This arm reaches forward from a column and holds the focus unit of a microscope above a wafer prober.

Datum: the microscope's vertical axis and the column's flat top. The top runs from 271 to 335 mm behind the axis and widens from 110 to 143 mm. Its end wall is 18 mm thick and is open to screws from below.

The focus unit hangs on a tang 28.9 mm wide. It pivots about a horizontal cross axis 147 mm behind the microscope and 16.5 mm above the datum, and it is tapped M8 there. The unit's back lies 129 mm behind the axis. It must be able to tilt a little, and then be locked. The tang's tail ends 185 mm behind the axis. An upward screw in it, at 176 mm, has its tip 27 mm above the datum and needs a face to push on.

The 15 N microscope makes 15 x 147 / 29 = 76 N at that screw; with the unit's own weight allow 100 N. 150 a year, in view of the operator, who may bump it.

What the arm must hold is a pivot and a thrust face 29 mm apart, in true relation to the column's top. I mill it from 6061 plate, which at 150 a year needs no pattern, then tumble and paint it. The slot, the seat on the column, the pivot's bore and the threads are masked: the tang has only 0.1 mm of play in the slot, which a coat of 0.05 mm on each wall would fill, and the thrust face and the seat must stay true.

It is 33 mm thick, with the pivot at mid-height. In plan it widens from a 58 mm nose to 147 mm at the column, as the bending moment grows that way. Four M8 threads, 21 mm deep, take the screws from below.

A 29 mm slot splits the nose into two cheeks of 14.5 mm. The pivot's M8 screw passes the left cheek only, with its head sunk 8 mm, and draws the tang against it. The nose is rounded to 16 mm, nearly about the pivot, so the unit's back can tilt past it with 1.5 mm to spare.

Behind the nose the slot keeps a 6 mm roof for the upright screw. As a bridge 29 mm long and 26 mm wide it sees about 5 MPa under 100 N.

The part in build123d (millimetres):

```python
"""Arm. The microscope's axis stands at x = 0, y = 231, and the column's top lies at z = 351; y points to the rear."""

from build123d import *

def grid(us, vs):
    return [(u, v) for u in us for v in vs]


CLEAR = {2.5: 2.9, 3: 3.4, 4: 4.5, 5: 5.5, 6: 6.6, 8: 9}
COUNTERBORE = {2.5: 5, 3: 6, 4: 8, 5: 10, 6: 11, 8: 15}
ARM_BOTTOM = 351
ARM_TOP = 384
COLUMN_REAR, COLUMN_FRONT, ARM_HALF, NOSE_Y, NOSE_HALF = 568, 502, 73.5, 395, 29
COLUMN_SCREWS = grid((-28, 28), (527, 557))
PIVOT, TANG_W = (378, 367.5), 29
TANG_TAIL = (416, 363)
TAIL_ROOF = 378


def across(axis, at):
    return {"z": Plane.XY.offset(at), "x": Plane.YZ.offset(at), "y": Plane.XZ.offset(-at)}[axis]


def pull(sketch, start, end, axis="z", mode=Mode.ADD, frame=Location()):
    """Extrudes a sketch from start to end along an axis of the frame."""
    plane = Plane(frame * across(axis, start).location)
    extrude(plane.from_local_coords(sketch), end - start, dir=plane.z_dir * (-1 if axis == "y" else 1), mode=mode)


def prism(points, start, end, axis="z", mode=Mode.ADD, frame=Location(), r=0):
    with BuildSketch() as outline:
        Polygon(*points, align=None)
        if r:
            fillet(outline.vertices(), r)
    pull(outline.sketch, start, end, axis, mode, frame)


def corners(u0, u1, v0, v1):
    return [(u0, v0), (u1, v0), (u1, v1), (u0, v1)]


def slab(x0, x1, y0, y1, z0, z1, mode=Mode.ADD, frame=Location(), r=0):
    prism(corners(x0, x1, y0, y1), z0, z1, "z", mode, frame, r)


def pocket(*sizes, frame=Location(), r=0):
    slab(*sizes, Mode.SUBTRACT, frame, r)


def rods(points, d, start, end, axis="z", mode=Mode.ADD, frame=Location()):
    with BuildSketch() as circles:
        with Locations(*points):
            Circle(d / 2)
    pull(circles.sketch, start, end, axis, mode, frame)


def bores(points, d, start, end, axis="z", frame=Location()):
    rods(points, d, start, end, axis, Mode.SUBTRACT, frame)


def counterbores(points, d, top, seat, bottom, axis="z"):
    bores(points, COUNTERBORE[d], top, seat, axis)
    bores(points, CLEAR[d], seat, bottom, axis)


def column_plan(grow, front=COLUMN_FRONT, rear=COLUMN_REAR):
    half = lambda y: NOSE_HALF + (ARM_HALF - NOSE_HALF) * (y - NOSE_Y) / (COLUMN_REAR - NOSE_Y) + grow
    return [(-half(front), front), (half(front), front), (half(rear), rear), (-half(rear), rear)]


radius = (ARM_TOP - ARM_BOTTOM) / 2
tip = PIVOT[0] - radius
with BuildPart() as arm:
    prism([(-NOSE_HALF, tip), (NOSE_HALF, tip), *column_plan(0, NOSE_Y)[1:], (-NOSE_HALF, NOSE_Y)], ARM_BOTTOM, ARM_TOP)
    fillet(arm.edges().filter_by(Axis.X).group_by(Axis.Y)[0], radius - 0.5)
    fillet(arm.edges().filter_by(Axis.Z).group_by(Axis.Y)[-1], 3)
    pocket(-TANG_W / 2, TANG_W / 2, tip - 5, NOSE_Y + 1, ARM_BOTTOM, ARM_TOP, r=4.5)
    pocket(-TANG_W / 2, TANG_W / 2, tip - 5, TANG_TAIL[0] + 6, ARM_BOTTOM, TAIL_ROOF, r=4.5)
    counterbores([PIVOT], 8, -NOSE_HALF, 8 - NOSE_HALF, 0, "x")
    bores(COLUMN_SCREWS, 8, ARM_BOTTOM, ARM_BOTTOM + 21)

result = arm.part
```
